- Part of a lock that lets a truck's steering tiller swivel far only when it is tilted down.
- It slides upright in a hole of 9.6 mm, 50 mm from the swivel axis. Heights are from the floor of a fixed gate below.
- The hole runs from 24 to 71.
- When the tiller swivels past 30°, ramps of 20° lift the plunger by up to 13.
- Above it sits a cam on the tiller arm. With the arm upright the cam is 88 up over the plunger's axis, and its face leans about 30° there. It must then block the plunger.
- A driver who forces the tiller pushes 150 N at 205 mm from the axis.
- Sliding contact, light grease. 150 a year.

Forcing the tiller gives 150 × 205 / 50 = 615 N sideways at the plunger, about 24 mm below its hole. On a pin of 9.525 that is 174 MPa in bending, and the ramp's upward push of 615 / tan 20° = 1.7 kN adds 24 MPa. Both ends also rub under load, so I use heat-treated 42CrMo4, which is strong and hard enough without a later hardening step.

Bright bar of 9.525 runs in the 9.6 hole with 0.075 of play as bought, so the lathe only cuts it off and turns the ends. The length of 87 leaves about 0.2 mm between the edge of its tip and the upright cam: the tiller moves freely within its 30°, and the ramp then finds the plunger blocked almost at once, for as long as the arm is held upright. If the arm gives way, it comes down, which is the safe direction.

Each end is a cone. The lower one has the ramps' 20°, so it touches them along a line. The upper one has 30°, close to the cam's slope, so the cam meets a blunt edge and not a square one. A flat of 3 remains at each tip.

CAD program (CadQuery, mm):

```python
"""Swivel plunger."""

import math
import cadquery as cq

PLUNGER_D = 9.525
PLUNGER_FLAT = 3
PLUNGER_L = 87
GATE_RAMP = 20

r, flat = PLUNGER_D / 2, PLUNGER_FLAT / 2
low, high = ((r - flat) * math.tan(math.radians(angle)) for angle in (GATE_RAMP, 30))

plunger = (
    cq.Workplane("XZ")
    .polyline([(0, 0), (flat, 0), (r, low), (r, PLUNGER_L - high), (flat, PLUNGER_L), (0, PLUNGER_L)])
    .close()
    .revolve(360, (0, 0), (0, 1))
)

result = plunger
```
